In a robot joint, a steel cable tube turns with the output and ends in a small ball bearing behind the drive board. Design the fixed part that holds this bearing and anchors the wires where they enter the tube.

1. Datum: the board's top face and the joint's axis. The board has a 28 mm hole.
2. Bearing: 27 mm outside, from 0 to 4 mm above the board. It turns only at joint speed.
3. The tube may sit slightly off the axis and must not be bent by the bearing's housing.
4. The tube ends at 4 mm, with a 16 mm bore. It turns up to 360° each way.
5. The wires must be tied about 9 mm above the board, within the bore's outline, and must not turn there.
6. Three M3 standoffs under the board, on a 70 mm circle, also take the board's screws.
7. Dry, closed housing. 900 a year.

A machined seat would force the tube to wherever the bracket happens to be screwed. The seat is therefore 27.3 mm, 0.3 mm larger than the bearing. Epoxy fills the gap and cures with the bracket already screwed down, so the bearing stays where the tube holds it.

The ring round the seat is 4 mm high, like the bearing, with a 1.4 mm wall. Three arms, 6.5 mm wide, run out to 3.4 mm holes on the 70 mm circle, so that the board's own screws hold the bracket.

Above one arm a small bridge, 6 mm wide, reaches inward over the bearing and the tube's end with 0.6 mm of air. It carries a post of 2.5 x 4 mm that rises to 11 mm, 5 to 7.5 mm from the axis. The wires are tied to it right over the bore and twist only inside the tube.

The bracket is printed in PA12 powder, which needs no tool.

The part in CadQuery (millimetres):

```python
"""Cable bracket large. The steady bearing's housing on three arms, with a post to tie the harness to."""

import cadquery as cq

CLEAR = {2: 2.4, 2.5: 2.9, 3: 3.4, 4: 4.5, 5: 5.5, 6: 6.6, 8: 9, 10: 11, 12: 13.5}
# what J1 to J3 share
steady_od = 27
tube = 20
small = 3
post_pcd = 70
BRACKET, BRACKET_WALL = 4, 1.4
BRACKET_PLAY = 0.3  # round the steady bearing: epoxy fills it and cures with the bracket screwed down, so that the tube is held where it stands

seat = (steady_od + BRACKET_PLAY) / 2
foot, inner = seat + 0.2, tube / 4

profile = (
    cq.Sketch()
    .circle(seat + BRACKET_WALL)
    .parray(post_pcd / 4, 0, 360, 3)
    .slot(post_pcd / 2, 6.5)
    .reset()
    .circle(seat, mode="s")
    .parray(post_pcd / 2, 0, 360, 3)
    .circle(CLEAR[small] / 2, mode="s")
    .reset()
    .clean()
)
bracket = cq.Workplane("XY").placeSketch(profile).extrude(BRACKET)

arm = (
    cq.Workplane("XZ")
    .polyline([
        (foot, 1), (foot + 4, 1), (foot + 3, BRACKET + 3.3),
        (inner, BRACKET + 3.3), (inner, BRACKET + 0.6), (foot, BRACKET + 0.6),
    ])
    .close()
    .extrude(3, both=True)
)
post = (
    cq.Workplane("XY", origin=(inner, 0, BRACKET + 1))
    .box(2.5, 4, 6, centered=(False, True, False))
)

result = bracket.union(arm).union(post)
```
